- Joins one rail of a steering handle to the front of a lifting beam; removable for transport.
- Datum: centre of the foot on the vertical mounting face.
- Behind: a pad 66 mm wide and 52 mm high, with four M8 threads spaced 44 mm across and 24 mm up. Cap screws have 13 mm heads.
- In front: a rectangular steel tube, 20 mm wide and 40 mm high, centred, rising 5° away from the beam and fixed for good.
- Load: the operator leans on the bar with 200 N, 0.76 m out, shared by two rails: 76 N m on each.
- Indoors; painted.
- 400 pieces a year.

A flat plate is all that this needs: S235, laser-cut to the pad's outline of 66 x 52 mm with 3 mm corners. The rail is welded to its middle, and its own slanted end gives the 5°, so the plate needs no bend.

The thickness comes from bending. With 24 mm between the screw rows, 76 N m pulls on the upper pair with about 3.2 kN, 1.6 kN each. Each screw is 12 mm from the rail's side, so half the plate's height, 26 mm, bears 19 N m. At 6 mm that is about 120 MPa; at 4 mm it would be near 280 MPa, above the yield of S235.

The four holes are 9 mm, normal clearance for M8, so that two feet on one welded handle still line up with their pads. Between the screw heads and the rail 5.5 mm remains for the weld.

CAD program (build123d, mm):

```python
"""Rail foot, drawn lying flat: the mounting face is z = 0, and y points up once it is mounted."""

from build123d import *

CLEAR = {3: 3.4, 4: 4.5, 5: 5.5, 6: 6.6, 8: 9}  # ISO 273 clearance holes
FOOT_W, FOOT_H, FOOT_T, FOOT_HOLES = 66, 52, 6, (44, 24)


def grid(spans):
    return [(sx * spans[0] / 2, sy * spans[1] / 2) for sx in (-1, 1) for sy in (-1, 1)]


with BuildPart() as foot:
    with BuildSketch():
        RectangleRounded(FOOT_W, FOOT_H, 3)
        with Locations(*grid(FOOT_HOLES)):
            Circle(CLEAR[8] / 2, mode=Mode.SUBTRACT)
    extrude(amount=FOOT_T)

result = foot.part
```
